- Forty pins line the housing of a cycloidal reducer, and the lobes of two discs push against them; this is one pin.
- Seat: an open groove of 8 mm diameter in ductile iron, a little under half a circle, 22 mm long. The pin turns freely in it, in grease.
- Each end of the groove is closed by a hardened bearing ring, which must not be loaded by the pin.
- The discs bear side by side along the pin. Estimated contact pressure is 1,350 MPa at rated torque and 2,750 MPa momentarily.
- Play between pin and seat goes straight into the joint's backlash: about 0.002 mm is allowed, while seats and discs vary by a few thousandths from unit to unit.
- 120,000 a year.

At 2,750 MPa only a hard rolling-bearing steel will do, so the pin is 100Cr6 at 61 HRC. With 120,000 a year, it is cut from wire and squared up in one blow, then hardened and ground centreless.

The nominal diameter is 7.998 mm, which gives the 0.002 mm of play. Holding every housing and disc to that would be harder than sorting pins, so I grind five grades 0.001 mm apart. One grade is chosen for each gauged unit.

The length is 21.9 mm, ground on both ends. That leaves 0.1 mm, so the bearing rings close the groove without pinching the pin. Chamfers of 0.4 mm let it slide into its seat. It stays a plain cylinder, with no head or groove, because it has to roll.

CAD program (CadQuery, mm):

```python
"""Ring pin."""

import cadquery as cq

PIN_D = 8
PIN_PLAY = 0.002
PIN_CHAMFER = 0.4
MAIN_W = 15
ECCENTRIC_W = 11
SIDE_PLAY = 0.1  # the pin's, along its groove
SPACER_T = 2
Z_LIP = 5  # the housing's end, measured along the reducer's axis
Z_PACK = Z_LIP + SPACER_T + MAIN_W  # pins and discs begin
Z_MIDDLE = Z_PACK + ECCENTRIC_W
Z_PACK_END = Z_MIDDLE + ECCENTRIC_W

result = (
    cq.Workplane("XY")
    .circle((PIN_D - PIN_PLAY) / 2)
    .extrude(Z_PACK_END - Z_PACK - SIDE_PLAY)
    .edges("%CIRCLE")
    .chamfer(PIN_CHAMFER)
)
```
